The deck of a small load carrier lies on three bearers across the machine, 455 mm apart from middle to middle and 40 mm wide and high. Only the two outer bearers stand on posts. Your part links the middle one to its neighbours: two lines of two pieces, set between the bearers' faces, 260 mm either side of the centre. The deck plate lies on bearers and links alike.

Worst case: the full 500 kg is set down on the middle bearer, which puts 2.45 kN on each line where its two pieces meet. Double that for jolts, as there is no suspension. Rain gets in everywhere. We need 200 a year.

Each line works as one beam, 910 mm between the outer bearers, loaded in the middle. To lie flush under the plate the piece has to be 40 high, so wall and steel grade are what is left to choose.

A 40 x 40 x 2 tube carries 1,225 x 435 = 533 N m at the middle bearer's face, which is 533,000 / 3,470 = 154 MPa. Doubled for jolts it is 307 MPa. S235 would yield; S355 holds, with no added weight.

The tube is sawn square at 415 mm, the clear gap between bearers. One 5 mm hole in the underside, 60 mm from an end, drains it and vents it during welding.

The model, in CadQuery:

```python
"""Deck stringer, drawn along z from one sawn end; the -y face is its underside in the deck."""

import cadquery as cq

DECK_TUBE = (40, 40, 2, 4)
VENT = 5  # vent and drain of each tube that welding closes
RIM = DECK_TUBE[0]
POST_Y = 455

STRINGER_L = POST_Y - RIM
DRAINS = [(60, VENT, -6)]  # underneath

w, h, wall, r = DECK_TUBE
bore = (
    cq.Workplane("XY")
    .rect(w - 2 * wall, h - 2 * wall)
    .extrude(STRINGER_L)
    .edges("|Z")
    .fillet(r - wall)
)
part = (
    cq.Workplane("XY")
    .rect(w, h)
    .extrude(STRINGER_L)
    .edges("|Z")
    .fillet(r)
    .cut(bore)
)
for z, d, depth in DRAINS:
    part = part.cut(cq.Workplane("XZ", origin=(0, -h / 2, z)).circle(d / 2).extrude(depth))

result = part
```
